A hand-held dial gauge for rubber hardness needs a round body of at most 50 g, 3,000 a year, that carries its measuring line, movement and dial among talc and rubber dust. Heights are from its back face, which a flat cover closes: two stems with 8 mm spigots and 10 mm shoulders lie in one line across the centre, 6 mm up, with their shoulders 27.5 mm out; a movement plate, 51 mm across, rests 13.5 mm up, slides 0.7 mm sideways at assembly and carries gears below it that need a 40.4 mm circle; the dial's underside is 17 mm up. Outside, a turning bezel of 56.1 mm bore is held and sealed by a 54 x 1 mm O-ring 15.75 mm up and locked by an M3 screw 11 mm up, at 45° to the stems, through a tab that is kept from turning by a 1.5 x 1 mm tongue, which enters the body 1.2 mm deep straight below the screw, 7.5 mm up, while up to 12.5 N from the hand passes through the body into the stems.

Movement, dial and bezel share one centre, so the case is a ring turned from 6061-T6 tube, then drilled, reamed and anodised. It holds about 14.5 cm³: 14.5 x 2.7 = 39 g in aluminium, where brass would weigh 123 g.

The 42 mm bore leaves 0.8 mm round the gears' circle. Above it a 52.5 mm recess forms the plate's ledge, with 0.75 mm a side for the 0.7 mm slide. M2 holes are tapped into the ledge and the back face on the same 46 mm circle.

The stem holes pass through 6.5 mm of wall, a long seat for a press fit. Spot faces of 10.5 mm cut flats on the round outside, so that the stems' shoulders seat squarely.

The outside is 56 mm, which leaves the bezel 0.05 mm a side. The O-ring groove has a 54.6 mm root, so the ring is stretched into place, and 1.05 mm of wall remains between groove and recess. The M3 lock thread runs through the full wall. Below it a 2.5 mm blind hole, 1.6 mm deep, takes the tab's tongue.

The part in build123d (millimetres):

```python
"""Case."""

from math import cos, radians, sin, tan
from build123d import *

EDGE = 0.2
DRILL_POINT = 118
M2 = 2
M3 = 3
TAP_DRILL = {1.6: 1.25, 2: 1.6, 2.5: 2.05, 3: 2.5}
AXIS_Z, CASE_D, CASE_H = 8, 56, 16.9
BACK_T = 2
CASE_BORE, RECESS_D, RECESS_H = 42, 52.5, 3.4
SEAL_ROOT = 54.6
SEAL_GROOVE = 1.3
SEAL_TOP = 18.25
SCREW_R = 23
SCREW_ANGLES = (0, 120, 240)
TAP_DEPTH = 4.6
PILOT_DEPTH = 5.8
STEM_HOLE, SPOT_D, SPOT_Y = 8, 10.5, 27.5
LOCK_ANGLE = 45
LOCK_Z = 13
TONGUE_L = 1.2
TONGUE_HOLE = 2.5
TAB_T = 1
TAB_DOWN = 4
HEEL_X = TAB_DOWN - TAB_T / 2
UP = (Align.CENTER, Align.CENTER, Align.MIN)


def polar(r, angle):
    return r * cos(radians(angle)), r * sin(radians(angle))


SCREWS = [polar(SCREW_R, a) for a in SCREW_ANGLES]


def radial(angle, r, z):
    """The plane at that radius and height, facing outward, with y up."""
    return Plane((*polar(r, angle), z), x_dir=(*polar(1, angle + 90), 0), z_dir=(*polar(1, angle), 0))


def turned(*corners):
    """A body of revolution about z, from the (diameter, z) corners of its section."""
    with BuildPart() as body:
        with BuildSketch(Plane.XZ):
            Polygon(*[(d / 2, z) for d, z in corners], align=None)
        revolve(axis=Axis.Z)
    return body.part


def drill_point(d, angle=DRILL_POINT):
    return d / 2 / tan(radians(angle / 2))


def drilled(d, depth):
    """A blind hole, going in along +z."""
    return turned((0, 0), (d, 0), (d, depth), (0, depth + drill_point(d)))


def tapped(d, depth, pilot, pilot_depth):
    """A blind tapped hole, going in along +z."""
    return turned((0, 0), (d, 0), (d, depth), (pilot, depth), (pilot, pilot_depth), (0, pilot_depth + drill_point(pilot)))


groove, floor = SEAL_TOP - BACK_T - SEAL_GROOVE, CASE_H - RECESS_H
with BuildPart() as case:
    add(turned((CASE_BORE, 0), (CASE_D - 2 * EDGE, 0), (CASE_D, EDGE), (CASE_D, groove), (SEAL_ROOT, groove), (SEAL_ROOT, groove + SEAL_GROOVE),
               (CASE_D, groove + SEAL_GROOVE), (CASE_D, CASE_H - EDGE), (CASE_D - 2 * EDGE, CASE_H), (RECESS_D, CASE_H), (RECESS_D, floor), (CASE_BORE, floor)))
    with Locations(*[radial(a, SPOT_Y, AXIS_Z - BACK_T) for a in (90, -90)]):
        Cylinder(SPOT_D / 2, 1, align=UP, mode=Mode.SUBTRACT)
        Hole(STEM_HOLE / 2, SPOT_Y / 2)
    with Locations(radial(LOCK_ANGLE, CASE_D / 2, LOCK_Z - BACK_T)):
        Hole(M3 / 2, CASE_D / 4)
    with Locations(radial(LOCK_ANGLE, CASE_D / 2, LOCK_Z - HEEL_X - BACK_T).location * Rot(180, 0, 0)):
        add(drilled(TONGUE_HOLE, TONGUE_L + 2 * EDGE), mode=Mode.SUBTRACT)
    with Locations(*SCREWS, *[Location((*at, floor), (180, 0, 0)) for at in SCREWS]):
        add(tapped(M2, TAP_DEPTH, TAP_DRILL[M2], PILOT_DEPTH), mode=Mode.SUBTRACT)

result = case.part
```
